This part sits between a drone's motor and its folding propeller, turning at 7,500 rpm with up to 0.9 N m. It centres on a bought collet whose cone is 10 mm across at the datum plane and narrows to 8.3 mm over the 3.5 mm ahead of it. The stationary nose, 48.8 mm across, is 1 mm behind the datum. Ahead sits the propeller's yoke, a bar 56 mm long, 14 mm wide and 8 mm thick, with its rear face 3.5 mm from the datum; a nut clamps it back. The yoke must not slip round. Its blade pins are 24 mm from the axis, and the 8 mm wide blades swing aft through 76°. A spinner 41 mm across must be centred by its spigot, 38.2 mm across, which reaches from 7 to 9 mm ahead of the datum. We need 200 a year.

Everything here must run true to one axis at 7,500 rpm, so the part is turned from 6061 bar with cone, floor and rim on common centres. Milling only adds the slots.

It is a shallow cup. The floor is 3.5 mm thick, the full length of the cone, so the nut's clamp force seats the whole taper. The rim's bore of 38.4 mm takes the spinner's spigot with 0.2 mm of play. Outside, the rim falls from 47 mm to 41.2 mm, to run from the nose into the spinner.

A slot 14.1 mm wide across the rim keys the yoke. If the clamp slipped, 0.9 N m at a radius of about 20 mm would put only 22 N on each side. Where the blades swing aft, notches 9.5 mm wide cut through the floor from 20 mm radius outward; the yoke's slot has already opened the rim there. Without them the blades would strike the floor's edge and could not fold back fully.

CAD program (CadQuery, mm):

```python
"""Backplate. Its axis is x, which points forward; the datum plane is x = -40."""

import cadquery as cq

RING_REAR, RING_FRONT, RING_R, RING_BORE = -40, -31, (23.5, 20.6), 19.2
YOKE_REAR, YOKE_T, YOKE_W, BLADE_PIN_R = -36.5, 8, 14, 24
FORK_R, FOLD_ROOM = 1.6, 1.5
BLADE_ROOT = 8
COLLET_D = 8
COLLET_CONE = 10
HANDS = (1, -1)  # left, right


def backplate_profile():
    return [
        (RING_FRONT, RING_R[1]),
        (RING_REAR + 1, RING_R[0]),
        (RING_REAR, RING_R[0]),
    ], [
        (RING_REAR, COLLET_CONE / 2),
        (YOKE_REAR, COLLET_D / 2 + 0.15),
        (YOKE_REAR, RING_BORE),
        (RING_FRONT, RING_BORE),
    ]


FORK_FLOOR = BLADE_PIN_R - YOKE_T / 2 - 0.05


def fork_slots(more=0):
    """The blades' slots, cut forward from the rear face."""
    return (
        cq.Workplane("YZ", origin=(RING_REAR, 0, 0))
        .pushPoints([(hand * (FORK_FLOOR + 8), 0) for hand in HANDS])
        .rect(16, BLADE_ROOT + 0.05 + more)
        .extrude(YOKE_T)
        .edges("|X")
        .fillet(FORK_R)
    )


outside, inside = backplate_profile()
plate = cq.Workplane("XY").polyline(outside + inside).close().revolve(360, (0, 0, 0), (1, 0, 0))

yoke_slot = cq.Workplane("XY", origin=(YOKE_REAR, 0, 0)).box(
    -YOKE_REAR, 60, YOKE_W + 0.1, centered=(False, True, True)
)
plate = plate.cut(yoke_slot)  # keys the yoke
plate = plate.cut(fork_slots(FOLD_ROOM))  # lets the blades fold

result = plate
```
